Four tall legs carry the top frame of a container carrier. This part closes a leg's head.

Datum: the leg's centre, with x pointing outward.

- The head is a box, 600 mm along x and 300 mm wide, of 12.7 mm plate.
- At x = -300 a vertical joint plate stands flush, and a 600 mm deep cross beam is bolted to it. The beam's top is level with the top of this part.
- In hard cornering that corner sees at most 445 kNm, so the beam's top flange pulls or pushes here with about 760 kN.
- On the front legs a beacon stands at x = 90, on an M20 × 1.5 stud 28 mm long with its cable inside.
- Rain and salt must stay out.

Yearly need: 160.

This is a lid, but the force from the cross beam decides its thickness. 760 kN has to pass from the joint plate into the leg's walls. Across the 284 mm of straight edge at that plate, in 25.4 mm of S355, that is 105 MPa; a cover of a few millimetres would buckle or tear.

The same thickness gives the beacon's M20 × 1.5 thread about 17 turns in the plate itself, so no boss or nut is needed inside the box, where the nearest opening is a cable hole 0.7 m below. The stud comes through by 2.6 mm, and its cable hangs free in the leg. On the rear legs the hole needs a plug.

The plate is laser-cut, bevelled along one edge, tapped and welded on, with the thread masked from paint. It overhangs the leg by 12 mm on three sides, as a ledge for the fillet weld. On the fourth it ends flush, against the joint plate. At the outer end, corners of 20 mm radius let the weld run round without a stop. At the joint plate, which is wider than the cap, the weld ends, and it has to fill the notch that each rounded corner leaves there.

The edge at the joint plate has a 45° bevel, 23 mm deep from the top, for a full-penetration weld backed by the leg's wall. The weld on a square edge would not carry the 760 kN. The joint plate ends level with the cap and the leg's wall lies beneath, so no fillet fits, and a seam on a square edge is only a few millimetres deep: at 5 mm it would see 535 MPa, far above the yield of S355.

The model, in OpenSCAD:

```openscad
// Leg cap.

$fn = 96;

T25 = 25.4;
STUD = 20;
LEG_W = 600;
LEG_D = 300;
CAP_T = T25;
CAP_GROOVE = 23;  // 45 degree weld groove at the joint plate, from the top
eps = 0.01;

// a rectangle between two x and two y
module panel(xs, ys, radius = 0) {
    offset(r = radius)
        offset(delta = -radius)
            translate([xs[0], ys[0]])
                square([xs[1] - xs[0], ys[1] - ys[0]]);
}

function both(half) = [-half, half];

module weld_groove() {
    translate([-LEG_W / 2, 0, CAP_T - CAP_GROOVE])
        rotate([90, 0, 0])
            linear_extrude(LEG_D + 50, center = true)
                polygon([
                    [-eps, -eps],
                    [CAP_GROOVE + eps, CAP_GROOVE + eps],
                    [-eps, CAP_GROOVE + eps]
                ]);
}

module leg_cap() {
    difference() {
        linear_extrude(CAP_T)
            difference() {
                panel([-LEG_W / 2, LEG_W / 2 + 12], both(LEG_D / 2 + 12), 20);
                translate([90, 0]) circle(d = STUD);
            }
        weld_groove();  // the weld here carries the cross beam's force
    }
}

leg_cap();
```
